- Drives a toaster's wire belt at 10 rpm, in either direction. 1,500 a year.
- Datum: the belt's middle, x along the shaft, positive to the right.
- Runs in two dry bronze bushes, bore 10 mm, from 136.5 to 146.5 mm on each side. Their inner faces also take end thrust.
- Three belt wheels, bore 12.1 mm, have M5 set screws at x -101, 8 and 117.
- A chain sprocket, bore 10 mm, sits outside the left bush. Its teeth are at x -153 and its set screw is at x -161.
- Torque: 2 N·m at most, which is 120 N of belt pull and 123 N of chain pull.
- The bushes may reach 370 °C (estimate). Crumbs, no lubricant.

Dry and hot, the shaft can't depend on plating or grease, so it is 303 stainless, which also turns freely. The body is 12 mm thick and the journals 9.9 mm, 0.1 mm under the bushes' bore.

The step between them, at ±136 mm, is the thrust shoulder. It leaves 0.5 mm to each bush, or 1 mm of end play. The left journal runs on to x -167, to carry the chain sprocket.

If the middle wheel took the whole belt pull, the bending moment would be 120 × 283 / 4 = 8,490 N·mm, or 56 MPa at its flat. The full torque gives about 14 MPa of shear at the sprocket's flat.

Four flats, each 10 mm long and about 1 mm deep, lie under the set screws. The screws bear squarely, and the burrs they raise stay below the surface, so the wheels still slide off.

The model, in CadQuery:

```python
"""Drive shaft, modelled along z: z here is the brief's x, from the belt's middle."""

import cadquery as cq

CHAIN_X = -153
SHAFT_D = 12
JOURNAL_D = 9.9
SHOULDER, SHAFT_END, DRIVE_END = 136, 148, 167
FLAT_DEPTH, FLAT_LENGTH, BREAK = 1, 10, 0.5
WHEEL_X = (-109, 0, 109)  # the outer sprockets run just inside the belt's edges and keep it on track
DISC = 5
SET_Z = 10.5
BUSH_BORE = 10
CHAIN_SET = -8

# x of each flat on the shaft, and the radius that is left there
flats = [(x - DISC / 2 + SET_Z, SHAFT_D / 2 - FLAT_DEPTH) for x in WHEEL_X]
flats.append((CHAIN_X + CHAIN_SET, BUSH_BORE / 2 - FLAT_DEPTH))

r, j, c = SHAFT_D / 2, JOURNAL_D / 2, BREAK
result = (
    cq.Workplane("XZ")
    .polyline([
        (0, -DRIVE_END), (j - c, -DRIVE_END), (j, c - DRIVE_END), (j, -SHOULDER), (r, -SHOULDER),
        (r, SHOULDER), (j, SHOULDER), (j, SHAFT_END - c), (j - c, SHAFT_END), (0, SHAFT_END),
    ])
    .close()
    .revolve(360, (0, 0, 0), (0, 1, 0))
)
for x, radius in flats:
    result = result.cut(
        cq.Workplane("XY")
        .box(SHAFT_D, SHAFT_D, FLAT_LENGTH, centered=(False, True, True))
        .translate((radius, 0, x))
    )
```
